- Last gear of a robot's forearm roll joint; it turns the hollow forearm shaft.
- Datum: the face of the shaft's taper bearing inner ring (bore 100 mm), against which the gear sits.
- Shaft from there: 100.05 mm ground journal to 7 mm; 90 mm neck to 20 mm; involute spline, module 1.5, 63 teeth, 20 degrees, 97.5 mm over the tips, from 20 to 40 mm. An M90 x 2 lock nut clamps at 42 mm.
- Pinion: 36 teeth, module 4, 20 degrees, teeth thinned 0.015 mm, axis 196 mm away, from 4 to 42 mm.
- Round room in the gear case: 266 mm diameter.
- Torque 1,690 N m continuous, 3,400 peak, both ways; plus or minus 300 degrees at 140 degrees/s, in oil.
- Play of the pair below 1 arcmin.
- 200 a year.

The centre distance fixes the tooth count: 2 x 196 / 4 - 36 = 62. The tips come to 256 mm, which leaves 5 mm all round in the case.

At peak the teeth carry 3,400 / 0.124 = 27.4 kN on 38 mm of shared width. With a form factor of 0.42 that is 27,400 / (38 x 4 x 0.42) = 430 MPa at the root. I choose 16MnCr5, turned, hobbed, case-hardened, ground and lapped with its pinion.

Thinning these teeth by 0.015 mm as well gives 0.03 / 124 rad, or 0.8 arcmin, while the gear runs true.

Centring and torque are kept apart: a ground bore centres the gear on the journal, and the spline behind it drives. A bore of 100.08 mm would let the gear sit 0.015 mm off centre, but the spline, with 0.02 mm of play between its flanks, would stop it at 0.009 mm, so the spline would do the centring. That would add 2 x 0.009 x tan 20 = 0.007 mm to the play of the teeth, which would come to 1.0 arcmin and just miss the need. So the bore is 100.06 mm, ground to 0.01 mm over its journal. It centres the gear within 0.005 mm, and the play is 0.034 / 124 rad, or 0.9 arcmin. With three quarters of the 63 teeth bearing over about 3 mm of height and 20 mm of length, the spline sees about 25 MPa at peak. Its 0.02 mm of play would let the shaft rock by 0.02 / 47.25 rad, or 1.5 arcmin, at each reversal, so retaining compound must fill it at assembly. Its grooves reach 98.1 mm, less than the plain bore, so the spline cutter can pass out through it. The gear is 42 mm wide, so the nut clamps it straight against the bearing ring.

The model, in FreeCAD:

```python
"""Axis 4 wheel."""

import math
import FreeCAD as App
import Part
from FreeCAD import Vector


def polar(radius, degrees):
    return Vector(radius * math.cos(math.radians(degrees)), radius * math.sin(math.radians(degrees)), 0)


BORE_PLAY = 0.01  # play of the ground bore on its journal, less than the spline's, so that the bore centres the wheel
PRESS = 0.05
MODULE_4 = 4
WHEEL_4 = 62
GEAR_4_W = 42
REAR_BEARING = (100, 140, 25)
SPLINE_MODULE = 1.5
SPLINE_TEETH = 63
SPLINE_LEN = 20


def teeth(module, count, backlash, addendum=1):
    """Involute spur teeth, 20 degrees, with a tooth on +x."""
    pitch = module * count / 2
    base, tip, root = pitch * math.cos(math.radians(20)), pitch + addendum * module, pitch - 1.25 * module

    def involute(r):
        a = math.acos(min(base / r, 1))
        return math.degrees(math.tan(a) - a)

    def half(r):
        return math.degrees((math.pi * module / 2 - backlash) / (2 * pitch)) + involute(pitch) - involute(r)

    def flank(middle, side):
        curve = Part.BSplineCurve()
        curve.interpolate([polar(r, middle + side * half(r)) for r in radii])
        return curve.toShape()

    def arc(r, start, end):
        return Part.Arc(polar(r, start), polar(r, (start + end) / 2), polar(r, end)).toShape()

    radii = [root + (tip - root) * k / 4 for k in range(5)]
    edges = []
    for middle in [360 * k / count for k in range(count)]:
        edges += [
            flank(middle, -1),
            arc(tip, middle - half(tip), middle + half(tip)),
            flank(middle, 1),
            arc(root, middle + half(root), middle + 360 / count - half(root)),
        ]
    return Part.Face(Part.Wire(edges))


FINE_BACKLASH = 0.015
SPLINE_START, SPLINE_PLAY = GEAR_4_W - 2 - SPLINE_LEN, 0.02

wheel = teeth(MODULE_4, WHEEL_4, FINE_BACKLASH).extrude(Vector(0, 0, GEAR_4_W))

# each outer corner of the bore is chamfered
chamfer = 0.5
bearing_r = (REAR_BEARING[0] + PRESS + BORE_PLAY) / 2
spline_r = SPLINE_MODULE * (SPLINE_TEETH - 2) / 2
profile = [
    (0, 0),
    (bearing_r + chamfer, 0),
    (bearing_r, chamfer),
    (bearing_r, SPLINE_START),
    (spline_r + chamfer, SPLINE_START),
    (spline_r, SPLINE_START + chamfer),
    (spline_r, GEAR_4_W - chamfer),
    (spline_r + chamfer, GEAR_4_W),
    (0, GEAR_4_W),
    (0, 0),
]
section = Part.Face(Part.makePolygon([Vector(r, 0, z) for r, z in profile]))
wheel = wheel.cut(section.revolve(Vector(0, 0, 0), Vector(0, 0, 1), 360))

spline_bore = teeth(SPLINE_MODULE, SPLINE_TEETH, -SPLINE_PLAY, 1.2)
wheel = wheel.cut(spline_bore.extrude(Vector(0, 0, GEAR_4_W)))

result = wheel
Part.show(result)
```
